Under the turntable of a welding positioner, the lower end of the spindle's bearing tube must be closed against dust and spatter, yet let spent grease out past a standard 80 × 100 × 10 mm lip seal. Measured down from the tube's end face, a 130 mm locknut turns from 4 mm above to 14 mm below, and the spindle's 80 mm sealing surface runs from 16 to 35 mm; the tube is 180 mm outside and 149.93 mm inside, free for 14 mm up to the bearing, with four M6 threads 15 mm deep on a 165 mm circle. The spindle turns at up to 1 rpm, and 60 closures are needed a year.

A seal works best when it runs true to the shaft, so the cap centres itself in the tube: a spigot of 149.83 mm, 3 mm long, enters the bearing bore well short of the bearing. Spigot and seal bore are turned in one chucking from a disc of S355.

Inside, a space 138 mm wide and 20 mm deep leaves 4 mm round the locknut and 6 mm under it. Below that the 100 mm seal bore is 10.5 mm deep. The seal goes in from inside and stops on a 2.5 mm rim, whose 82 mm hole leaves 1 mm round the spindle and keeps spatter off the lip.

The flange is 180 mm across, like the tube, and 8 mm thick. Below it the body narrows to 148 mm, which gives the four M6 heads room. The wall round the locknut and the floor are 5 mm thick.

CAD program (FreeCAD, mm):

```python
"""Bottom cap."""

import math
import FreeCAD as App
import Part
from FreeCAD import Vector

BEARING_OD = 150
TUBE_D = 180
TUBE_BORE = 138
TUBE_BOLTS = 165
TAIL_D = 80
BOTTOM_CAP_H, BOTTOM_CAP_FLANGE, BOTTOM_CAP_ROOM, BOTTOM_CAP_FLOOR, BOTTOM_CAP_BOSS = 33, 8, 20, 5, 116
SEAL_OD = 100
SEAL_STOP = 2.5
CUP_SEAT = BEARING_OD - 0.07  # the tight end of P7
CLEAR = {3: 3.4, 4: 4.5, 5: 5.5, 6: 6.6, 8: 9, 10: 11, 12: 13.5, 14: 15.5, 16: 17.5}


def polar(r, angle):
    return r * math.cos(math.radians(angle)), r * math.sin(math.radians(angle))


def ring(d, count, first=0):
    """Points on a bolt circle."""
    return [polar(d / 2, first + 360 * k / count) for k in range(count)]


def section(points):
    """Half section of a round piece, from (radius, z) points."""
    corners = [Vector(r, 0, z) for r, z in points]
    return Part.Face(Part.makePolygon(corners + corners[:1]))


def stepped(z, steps, edge=1, bore=False):
    """(radius, z) points along a row of (diameter, end) steps that starts at z. Outer corners are chamfered by edge."""
    way, r = -1 if bore else 1, steps[0][0] / 2
    points = [(r - way * edge, z), (r, z + edge)]
    for (d, end), (onward, _) in zip(steps, steps[1:]):
        a, b = d / 2, onward / 2
        c = min(edge, abs(b - a))
        corner = [(a, end), (b - way * c, end), (b, end + c)] if way * (b - a) > 0 else [(a, end - c), (a - way * c, end), (b, end)]
        points += corner
    r, end = steps[-1][0] / 2, steps[-1][1]
    points += [(r, end - edge), (r - way * edge, end)]
    return [p for k, p in enumerate(points) if k == 0 or math.dist(p, points[k - 1]) > 1e-6]


def turned(outside, inside):
    """Half section between an outside and an inside profile."""
    return section(outside + inside[::-1])


BOTTOM_CAP = (stepped(-BOTTOM_CAP_H, [(BOTTOM_CAP_BOSS, -BOTTOM_CAP_ROOM - BOTTOM_CAP_FLOOR), (BEARING_OD - 2, -BOTTOM_CAP_FLANGE), (TUBE_D, 0), (CUP_SEAT - 0.1, 3)], 0.8),
              stepped(-BOTTOM_CAP_H, [(TAIL_D + 2, SEAL_STOP - BOTTOM_CAP_H), (SEAL_OD, -BOTTOM_CAP_ROOM), (TUBE_BORE, 3)], 0.8, True))  # H8 for the seal

cap = turned(*BOTTOM_CAP).revolve(Vector(0, 0, 0), Vector(0, 0, 1), 360)
for x, y in ring(TUBE_BOLTS, 4, 45):
    cap = cap.cut(Part.makeCylinder(CLEAR[6] / 2, BOTTOM_CAP_H + 5, Vector(x, y, -BOTTOM_CAP_H)))

result = cap
Part.show(result)
```
